In a robot's elbow, a crank turns on two taper roller bearings on a fixed stub shaft. One part must hold the outer bearing's inner ring on the shaft's end.

- Inner ring: 25 mm bore with 0.6 mm corners, end face 36.6 mm across. Its roller cage begins just outside that.
- The shaft ends 0.2 mm below the ring's face; a 9 × 15 mm shim fills the difference and sets the preload.
- One central M8 screw clamps the stack with up to 20 kN.
- A cover turns with the crank above it, leaving a space 36 mm in diameter and 5.75 mm high over the ring's face. Part and screw head must both stay inside.
- Greased surroundings; 300 a year.

With 5.75 mm of height for washer and screw together, an ordinary screw head has no room. I use a countersunk M8 and sink it fully into a 5 mm washer, which leaves 0.75 mm to the turning cover.

The outside is 31 mm. That presses on the ring from its corner radius outward, on about 215 mm², so 20 kN gives 93 MPa. It also stays 2.5 mm inside the cover's wall and well clear of the roller cage.

The underside is one flat face, because it must touch the bearing ring and the shim together for the shim to set the preload. The 9 mm bore clears the screw, and the cone runs down almost to the underside.

C45 bears the pressure under the cone without yielding, and the washer is round throughout, so it is turned from bar. Tumbling takes off the burrs and blackening protects it until it is greased.

The part in FreeCAD (millimetres):

```python
"""End washer."""

import FreeCAD as App
import Part
from FreeCAD import Vector

LEAD = 0.5  # lead-in chamfers
CLEAR = {3: 3.4, 4: 4.5, 5: 5.5, 6: 6.6, 8: 9, 10: 11, 12: 13.5}  # ISO 273, medium
SUNK_HEAD = 2.24  # ISO 10642: head over thread


def turned(*points):
    """A solid of revolution about Z through (radius, z)."""
    profile = Part.makePolygon([Vector(r, 0, z) for r, z in points + points[:1]])
    return Part.Face(profile).revolve(Vector(0, 0, 0), Vector(0, 0, 1), 360)


END_WASHER_D, END_WASHER_T = 31, 5
END_WASHER = [
    (CLEAR[8] / 2, 0),
    (END_WASHER_D / 2, 0),
    (END_WASHER_D / 2, END_WASHER_T - LEAD),
    (END_WASHER_D / 2 - LEAD, END_WASHER_T),
    (4 * SUNK_HEAD, END_WASHER_T),
    (CLEAR[8] / 2, END_WASHER_T + CLEAR[8] / 2 - 4 * SUNK_HEAD),
]

result = turned(*END_WASHER)
Part.show(result)
```
